Clear cover over the tubes of a bench heater. All sizes in mm with the lid shut: x from the centre plane, y to the rear and z up from the hinge axis.

- Hinge pins: 6 in diameter, from x = ±75 to ±79, fixed to the case.
- Shut, it rests on a flat deck at z = 9, between rails 161 apart.
- In front, the deck curves up to a panel edge at y = -245, z = 26.
- Open 97 degrees, it lies on two level ledges 12 below the axis, which run from 17 before it to 14 behind it, in notches of the deck outside x = ±75. Only these and the pins hold it.
- Tubes reach up to z = 26 over a block of 95 x 76 centred at y = -114.
- A probe lead comes in from the rear at x = 50.
- Opened by one gloved hand with under 5 N; comes off without tools.
- Warm air from a 105 °C block; wiped with ethanol.
- Make 3,000 a year.

It must be clear, tough and stiff in air from a 105 °C block. Acrylic softens too early, so I mould it in polycarbonate with an even 2.5 mm wall.

The top's inside is at z = 48.5, 22 mm over the tallest tubes. At 157 mm wide it leaves 2 mm to each rail.

Each ear has a 6.3 mm bore with a 5.2 mm throat, so it must spread 0.8 mm to pass the pin. One side of the throat is a spring finger, 2.8 mm thick and about 12.8 mm long. Its strain is 1.5 × 2.8 × 0.8 / 12.8², about 2%, which PC takes for occasional removal. On the pin the finger is relaxed, so ethanol doesn't meet stressed plastic there.

The rear face is angled to lie flat on the ledges at 97 degrees, with square heels at its ends. A tab of 52 × 5 mm serves the hand, and a notch 10 mm deep passes the lead. Each side also has two small inner ribs and a shallow recess.

The model, in CadQuery:

```python
"""Lid."""

from math import cos, radians, sin, sqrt, tan
import cadquery as cq

FAR = 400
DRAFT = 1.5
DECK_Z = 75
NOTCH_Z = 54
HINGE_Z = 66
PIN_D = 6
SOCKET_X = -50
LID_OPEN, LID_WALL, LID_HALF_W, LID_TOP = 97, 2.5, 78.5, 51
LID_TIP, LID_TIP_Z, LID_FRONT_LEAN, LID_RIM_END = -221, 25, 25, -175
LID_BACK_Z, HEEL_Z, EAR_R = 16.5, 9, 9
LID_RIM = DECK_Z - HINGE_Z
TAB_W, TAB_OUT = 52, 5
STRIP_Y, STRIP_W, RECESS_Z = -98, 8.5, 15
EAR_BORE, THROAT, EAR_MOUTH = PIN_D + 0.3, PIN_D - 0.8, 10  # each ear snaps on and off its pin with about 8 N
FINGER_T, FINGER_ROOT, FINGER_FREE, SLIT = 2.8, 11, 4, 1.2  # the throat's front side is a spring finger between two slits
LEAD_NOTCH = (24, 12, 10)  # mouth, floor and depth of the notch for a probe's lead


def lean(height, angle=DRAFT):
    return height * tan(radians(angle))


def across(points, half=FAR):
    """An outline in y and z, drawn out to both sides."""
    return cq.Workplane("YZ", origin=(-half, 0, 0)).polyline(points).close().extrude(2 * half)


def along(points):
    """The right half of an outline in x and z, mirrored and drawn out to front and rear."""
    outline = [*points, *[(-x, z) for x, z in reversed(points)]]
    return cq.Workplane("XZ", origin=(0, FAR, 0)).polyline(outline).close().extrude(2 * FAR)


def between_lid_sides(t):
    return along([(LID_HALF_W - t - lean(z, 1), z) for z in (-2 * LID_TOP, 2 * LID_TOP)])


def lid_back(z, t=0):
    """The lid's rear face, which lies level on the ledges when it is open."""
    return (HINGE_Z - NOTCH_Z - t) / sin(radians(LID_OPEN)) - lean(z, LID_OPEN - 90)


def lid_form(t=0):
    """The lid's outside, or what lies t under it."""
    top, low = LID_TOP - t, -2 * EAR_R
    front = lambda z: LID_TIP + t / cos(radians(LID_FRONT_LEAN)) + lean(z - LID_TIP_Z, LID_FRONT_LEAN)
    return (
        across([(front(low), low), (lid_back(low, t), low), (lid_back(top, t), top), (front(top), top)])
        .edges("|X").edges(">Z").fillet(10 - t)
        .intersect(between_lid_sides(t))
        .edges().filter(lambda e: abs(e.Center().x) > LID_HALF_W / 2 and e.Center().z > low + 1)
        .fillet(3 - t)
    )


def under_lid():
    """All that lies below the lid's rim."""
    under = (
        cq.Workplane("YZ", origin=(-FAR, 0, 0))
        .moveTo(LID_TIP, LID_TIP_Z)
        .lineTo(-FAR, LID_TIP_Z)
        .lineTo(-FAR, -FAR)
        .lineTo(FAR, -FAR)
        .lineTo(FAR, HEEL_Z)
        .lineTo(lid_back(HEEL_Z), HEEL_Z)
        .lineTo(EAR_R, 0)
        .threePointArc((0, -EAR_R), (-EAR_R, 0))
        .lineTo(-EAR_R - 0.5, LID_RIM)
        .lineTo(LID_RIM_END, LID_RIM)
        .tangentArcPoint((LID_TIP, LID_TIP_Z), relative=False)
        .close()
        .extrude(2 * FAR)
        .edges(cq.selectors.NearestToPointSelector((0, -EAR_R - 0.5, LID_RIM)))
        .fillet(5)
    )
    back = across([(FAR, LID_BACK_Z), (0, LID_BACK_Z), (0, -FAR), (FAR, -FAR)]).intersect(between_lid_sides(LID_WALL))
    mouth, floor, deep = LEAD_NOTCH
    notch = (
        cq.Workplane("XZ")
        .center(-SOCKET_X, LID_BACK_Z)
        .polyline([(-mouth / 2, 0), (mouth / 2, 0), (floor / 2, deep), (-floor / 2, deep)])
        .close()
        .extrude(-FAR)
    )
    return under.union(back).union(notch)


def lid_side_cuts():
    """Snap fork of each ear, level when the open lid slides on along its ledges, and the small recess between each pair of ribs."""
    ear_x = LID_HALF_W - LID_WALL - 0.5
    r = EAR_BORE / 2
    # the pin's bore, with the slit behind the finger
    bore = (
        cq.Workplane("YZ", origin=(ear_x, 0, 0))
        .moveTo(-r, 0)
        .lineTo(-r, FINGER_ROOT)
        .lineTo(SLIT - r, FINGER_ROOT)
        .lineTo(SLIT - r, sqrt(r**2 - (SLIT - r) ** 2))
        .threePointArc((0, -r), (-r, 0))
        .close()
        .extrude(2 * LID_WALL)
        .edges("|X").edges(">Z").fillet(0.5)
    )
    flank = [(THROAT / 2, 0), (THROAT / 2, -2.4), (EAR_MOUTH / 2, -EAR_R - 0.5)]
    throat = (
        cq.Workplane("YZ", origin=(ear_x, 0, 0))
        .polyline([*[(-y, z) for y, z in flank], *reversed(flank)])
        .close()
        .extrude(2 * LID_WALL)
        .rotate((0, 0, 0), (1, 0, 0), LID_OPEN - 90)
    )
    # the slit before the finger, wider at its free end
    finger = -r - FINGER_T
    relief = (
        cq.Workplane("YZ", origin=(ear_x, 0, 0))
        .polyline([
            (finger, -EAR_R),
            (finger, FINGER_ROOT),
            (finger - SLIT, FINGER_ROOT),
            (finger - SLIT, FINGER_FREE),
            (finger - EAR_R / 2, FINGER_FREE),
            (finger - EAR_R / 2, -EAR_R),
        ])
        .close()
        .extrude(2 * LID_WALL)
        .edges("|X").edges(">Z").fillet(0.5)
    )
    recess = (
        cq.Workplane("YZ", origin=(LID_HALF_W - 1.1, STRIP_Y, RECESS_Z))
        .rect(4.5, 3.5)
        .extrude(LID_WALL)
    )
    return bore.union(throat).union(relief).union(recess).mirror("YZ", union=True)


lid = lid_form().cut(lid_form(LID_WALL))
heels = across([(0, 0), (lid_back(0), 0), (lid_back(LID_BACK_Z), LID_BACK_Z), (0, LID_BACK_Z)])  # square corners to bear on the ledges
lid = lid.union(heels.intersect(between_lid_sides(0)).cut(between_lid_sides(LID_WALL)))
lid = lid.cut(under_lid())

tab = cq.Sketch().rect(TAB_W, TAB_OUT + LID_WALL).vertices("<Y").fillet(3).reset()
lid = lid.union(
    cq.Workplane("XY", origin=(0, LID_TIP + (LID_WALL - TAB_OUT) / 2, LID_TIP_Z))
    .placeSketch(tab)
    .extrude(2, taper=DRAFT)
)

# a pair of ribs inside each side wall
rib_h = LID_TOP - LID_RIM - 2
rib = (
    cq.Workplane("XY", origin=(0, 0, LID_RIM))
    .rect(2.4, 1)
    .workplane(offset=rib_h)
    .rect(2.4 + 2 * lean(rib_h, 0.5), 1 + 2 * lean(rib_h, 0.5))
    .loft(ruled=True)
)
for x in (-1, 1):
    for y in (-1, 1):
        lid = lid.union(rib.translate((x * (LID_HALF_W - LID_WALL - 1), STRIP_Y + y * STRIP_W / 2, 0)))

lid = lid.cut(lid_side_cuts())

result = lid
```
